A plate that carries the fixed end of a small cable chain has to stand 57 mm off the side of a lift module, and this piece sets that distance. Take the point midway between two M6 threads in the module's side as datum; they lie one above the other, 24 apart. The plate has two matching holes with sunk screw heads, so long screws can pass from it into the module. A sheet guide begins 36 above the datum. Chain and cables weigh about 2 kg and hang up to 142 out from the module and 98 to one side. The lift travels with a slide that starts and stops every few seconds. 24 a year are wanted.

Only the 57 mm length and the two holes are given; the section is mine to choose. I take 20 x 45 mm of 6061. The 45 mm height spreads the foot beyond both screws and ends 13.5 below the sheet guide.

The load wants to tip the piece: 20 N x 142 mm = 2.8 N m, or about 120 N in each screw over their 24 mm spacing. Starts and stops can pull harder. Taken at 3 g along the screws, they give 60 N x 98 mm = 5.9 N m, and with only 10 mm from the screws to the side edge that is about 300 N in each. The screws' clamping force is far higher, so the faces stay shut. One solid block also resists twisting, which two loose tubes around the screws would not do as well.

It is sawn from flat bar, and both ends are then milled square to the 57 mm length, because they set the plate's distance and angle. The 6.6 mm holes are nearly nine diameters deep, so they are drilled from both ends in a jig to keep the drill from wandering.

The part in CadQuery (millimetres):

```python
"""Horn spacer: y = 0 lies on the module's side, y = -57 on the plate. The datum midway between the threads is at x = 0, z = 206."""

import cadquery as cq

CLEAR = {3: 3.4, 4: 4.5, 5: 5.5, 6: 6.6, 8: 9}
HORN_SPACER = (20, 57, 45)
HORN_BOLTS = (194, 218)

middle = sum(HORN_BOLTS) / 2

# The XZ workplane faces -y, so the spacer grows from the module's side to the plate.
result = (
    cq.Workplane("XZ", origin=(0, 0, middle))
    .rect(HORN_SPACER[0], HORN_SPACER[2])
    .pushPoints([(0, z - middle) for z in HORN_BOLTS])
    .circle(CLEAR[6] / 2)
    .extrude(HORN_SPACER[1])
)
```
